A ball screw raises a 55 kg lid, which hangs 380 mm in front of the screw's axis and is pulled with up to 1350 N if it sticks, and this part joins nut, guides and lifting arm; 12 are made a year, for dry argon at room temperature. From that axis, four rail carriages have their faces 19 mm behind, on rails 32.5 mm to either side; each is 42 mm long and has M3 threads 20 apart along the rail and 25 across. The nut has a body of 28 diameter, 32 long, under a 48 flange with flats 40 apart at front and back and four M5 screws on 38, and the screw is 16 mm thick. A fixed cover 68 wide stands 21 to 23 mm in front, the arm's flat back lies at 26 with M6 screws 43 mm to either side in two rows 26.5 apart, and the whole runs in a channel 102 wide.

The overhang rules: a stuck lid puts 1350 x 0.38 = 513 N m into the carriages. I set them 53 mm apart along the rails, so each of the four sees 513 / 0.053 / 2 = 4.8 kN, or about 1.2 kN on each M3 screw, 240 MPa on 5 mm².

One block of 6061 aluminium, milled, keeps all the faces true to each other. It is 100 wide and 73 high. Two cheeks, 14 thick and 72 apart, pass either side of the cover and meet the arm at 26 mm. The middle stops at 19, 2 mm behind the cover.

The carriage screws clamp a 9 mm land, reached through 6.5 mm holes from the front. A thin lip extends 11 mm below the block for the lowest row, so the full depth need not. The nut drops into a 28 bore from above, and a 20 mm bore clears the screw below it.

CAD program (FreeCAD, mm):

```python
"""Lift saddle."""

import math
import FreeCAD as App
import Part
from FreeCAD import Vector

RIGHT = Vector(1, 0, 0)
LEFT = Vector(-1, 0, 0)
UP = Vector(0, 0, 1)
DOWN = Vector(0, 0, -1)
SIDES = (-1, 1)


def polar(r, degrees):
    return r * math.cos(math.radians(degrees)), r * math.sin(math.radians(degrees))


def circle_of(d, count, start=0):
    return [polar(d / 2, start + 360 * k / count) for k in range(count)]


def corners(u, v):
    return [(-u, -v), (u, -v), (-u, v), (u, v)]


CLEAR = {3: 3.4, 4: 4.5, 5: 5.5, 6: 6.6, 8: 9, 10: 11, 12: 13}
EASE = 0.5
RAILS = {12: (12, 8, 25, 13, 27, 45.4, 20, 20), 15: (15, 10, 40, 16, 32, 42.1, 20, 25)}
BALL_NUTS = {10: (18, 28, 35, 5, 22, 4, corners(*polar(13.5, 30))), 16: (28, 42, 48, 10, 40, 5, circle_of(38, 4, 45))}
COLUMN_WEB = -35
LIFT_RAIL_Y = 32.5
SADDLE_Z, SADDLE_L, SADDLE_BLOCKS, CHEEK_X = 1592, 73, (4.5, 57.5), 26
SADDLE_W, CHEEK_T, SADDLE_BORE, SADDLE_GRIP, SADDLE_TAIL = 100, 14, 20, 9, 11
ARM_SCREWS = [(s * 43, z) for s in SIDES for z in (1623, 1649.5)]


def block(x0, x1, y0, y1, z0, z1):
    corner = Vector(min(x0, x1), min(y0, y1), min(z0, z1))
    return Part.makeBox(abs(x1 - x0), abs(y1 - y0), abs(z1 - z0), corner)


def drill(shape, d, starts, way, depth):
    return shape.cut([Part.makeCylinder(d / 2, depth, Vector(*p), way) for p in starts])


def seat(shape, d, mouth, way, depth):
    """A bore for a fit, with its lead-in."""
    shape = drill(shape, d, [mouth], way, depth)
    return shape.cut(Part.makeCone(d / 2 + EASE, d / 2, EASE, Vector(*mouth), way))


def level(points, z):
    return [(x, y, z) for x, y in points]


LIFT_SADDLE_SCREWS = [(s * LIFT_RAIL_Y + y, z0 + z) for s in SIDES for z0 in SADDLE_BLOCKS for y, z in corners(12.5, 10)]
LIFT_SEAT = COLUMN_WEB + RAILS[15][3]

saddle = block(LIFT_SEAT, -LIFT_SEAT, -SADDLE_W / 2, SADDLE_W / 2, 0, SADDLE_L)
saddle = saddle.fuse(block(LIFT_SEAT, LIFT_SEAT + SADDLE_GRIP, -SADDLE_W / 2, SADDLE_W / 2, -SADDLE_TAIL, 0))  # for the lower carriages
for s in SIDES:
    saddle = saddle.fuse(block(0, CHEEK_X, s * (SADDLE_W / 2 - CHEEK_T), s * SADDLE_W / 2, 0, SADDLE_L))  # cheeks, either side of the cover
saddle = saddle.removeSplitter()
saddle = seat(saddle, BALL_NUTS[16][0], (0, 0, SADDLE_L), DOWN, BALL_NUTS[16][1])
saddle = drill(saddle, SADDLE_BORE, [(0, 0, 0)], UP, SADDLE_L)
saddle = drill(saddle, 5, level(BALL_NUTS[16][6], SADDLE_L), DOWN, 14)
saddle = drill(saddle, CLEAR[3], [(LIFT_SEAT, y, z) for y, z in LIFT_SADDLE_SCREWS], RIGHT, 50)
saddle = drill(saddle, 6.5, [(LIFT_SEAT + SADDLE_GRIP, y, z) for y, z in LIFT_SADDLE_SCREWS], RIGHT, 48)
saddle = drill(saddle, 6, [(CHEEK_X, y, z - SADDLE_Z) for y, z in ARM_SCREWS], LEFT, 19)

result = saddle
Part.show(result)
```
